At the left front corner of a robot, a gap between the nose plate and the side cover must be closed and the corner shielded from knocks. Take x forward, y left from the middle and z up from the floor. The nose plate's face is at x = 528.5 and ends at y = 188. The side cover ends at x = 510; its face is upright at y = 238 up to z = 437, then slants in to y = 211, z = 458.5, and runs level to y = 189, beside a lid that ends at y = 188. It has M4 nuts at x = 503: at z = 413 and 379, and 16 mm down the slant. A fender lies below z = 335. It lives outdoors, and 300 a year are wanted.

The corner will be hit, and a bent metal one would stay bent. Hard EPDM gives way, returns and weathers well. At 300 a year a simple compression mould is enough; the guard lies tilted in it, so all its faces have draft but the walls of the screw holes, which are punched afterwards.

It is a shell 3 mm thick that follows the cover's upright, slanted and level faces, and ends at y = 189, 1 mm short of the nose plate and the lid. It laps the cover by 14 mm, from x = 496, and its front stands at x = 532, 3.5 mm ahead of the nose plate, so it touches first. The corner between front and side is bevelled by 18 × 25 mm to glance off posts. The lower edge is at z = 340, clear of the fender, and steps up to 353 where it laps the cover.

Screws that clamp rubber work loose. The three holes are 6.8 mm and grip 7 mm metal sleeves as long as the wall is thick, so the screws tighten on metal. Only the rims of their heads then hold the rubber, so they must be flanged M4 screws: their 9.4 mm heads reach 1.2 mm past the sleeve all round, a plain 7.6 mm button head only 0.3 mm.

The model, in FreeCAD:

```python
"""Left front guard."""

import math

import FreeCAD as App
import Part
from FreeCAD import Vector

THIN = 2
WALL = 3
GASKET_GAP = 1.5


def polar(origin, length, angle):
    return (origin[0] + length * math.cos(math.radians(angle)), origin[1] + length * math.sin(math.radians(angle)))


def bearing_of(a, b):
    """The direction from a to b, in degrees."""
    return math.degrees(math.atan2(b[1] - a[1], b[0] - a[0]))


HULL_Y = 188
LID_Z = 461
RIM_Z = LID_Z - WALL - GASKET_GAP
SHOULDER_Y = 238
SHOULDER_KNEE = 437
SHOULDER_EDGE_Y = 211
SHOULDER_Z = RIM_Z + THIN
SHOULDER_SLOPE = bearing_of((SHOULDER_EDGE_Y, SHOULDER_Z), (SHOULDER_Y, SHOULDER_KNEE))
GUARD_WALL, GUARD_X, GUARD_Z, GUARD_NOTCH, GUARD_BEVEL = 3, (496, 532), 340, (513, 353), (18, 25)
FRONT_GUARD_SCREWS = [(503, 413), (503, 379)]
GUARD_TOP_SCREW = 503  # on the slant of the shoulder
GUARD_HOLE = 6.8


def outline(points):
    """A flat face through the corners."""
    return Part.Face(Part.makePolygon(points + points[:1]))


def beside(line, gap):
    """The open line moved to its left by gap."""
    ways = [bearing_of(a, b) for a, b in zip(line, line[1:])]
    turns = [(b - a + 180) % 360 - 180 for a, b in zip(ways[:1] + ways, ways + ways[-1:])]
    return [polar(p, gap / math.cos(math.radians(turn / 2)), way + 90 + turn / 2) for p, way, turn in zip(line, ways[:1] + ways, turns)]


def drill(shape, places, d, depth=WALL):
    """Holes through a sheet of the shape, along each place's z."""
    pin = Part.makeCylinder(d / 2, 2 * depth + 2, Vector(0, 0, -depth - 1))
    return shape.cut([pin.transformed(place.toMatrix()) for place in places])


def on_shoulder(x, down):
    """A place on the slant of the left shoulder, z outward."""
    y, z = polar((SHOULDER_EDGE_Y, SHOULDER_Z), down, SHOULDER_SLOPE)
    return App.Placement(Vector(x, y, z), App.Rotation(Vector(1, 0, 0), SHOULDER_SLOPE))


def shoulder_line(grow, low):
    """The outside of the left shoulder, seen from the front."""
    return beside([(HULL_Y + 1, SHOULDER_Z), (SHOULDER_EDGE_Y, SHOULDER_Z), (SHOULDER_Y, SHOULDER_KNEE), (SHOULDER_Y, low)], grow)


def guard_screw_places():
    sideways = App.Rotation(Vector(1, 0, 0), -90)
    places = [App.Placement(Vector(x, SHOULDER_Y, z), sideways) for x, z in FRONT_GUARD_SCREWS]
    return places + [on_shoulder(GUARD_TOP_SCREW, 16)]


def shoulder_section(grow):
    """What the left shoulder covers, grown by so much, as a face in the YZ plane."""
    line = shoulder_line(grow, 0)
    return outline([Vector(0, y, z) for y, z in line + [(line[0][0], 0)]])


def front_corner(wall=0):
    """The hull's left front corner, out to the guard's face less this wall."""
    face, side = GUARD_X[1], SHOULDER_Y + GUARD_WALL
    plan = beside([(face, HULL_Y), (face, side - GUARD_BEVEL[1]), (face - GUARD_BEVEL[0], side)], wall)
    shoulder = shoulder_section(GUARD_WALL - wall).extrude(Vector(face, 0, 0))
    footprint = outline([Vector(x, y, 0) for x, y in [(0, HULL_Y), *plan, (0, side)]])
    return shoulder.common(footprint.extrude(Vector(0, 0, 2 * LID_Z)))


(back, face), (notch_x, notch_z) = GUARD_X, GUARD_NOTCH
profile = outline([
    Vector(back, 0, notch_z),
    Vector(notch_x, 0, notch_z),
    Vector(notch_x, 0, GUARD_Z),
    Vector(face, 0, GUARD_Z),
    Vector(face, 0, 2 * LID_Z),
    Vector(back, 0, 2 * LID_Z),
])
guard = profile.extrude(Vector(0, 2 * SHOULDER_Y, 0))
guard = guard.common(front_corner())
guard = guard.cut(front_corner(GUARD_WALL))
guard = drill(guard, guard_screw_places(), GUARD_HOLE)

result = guard.removeSplitter()
Part.show(result)
```
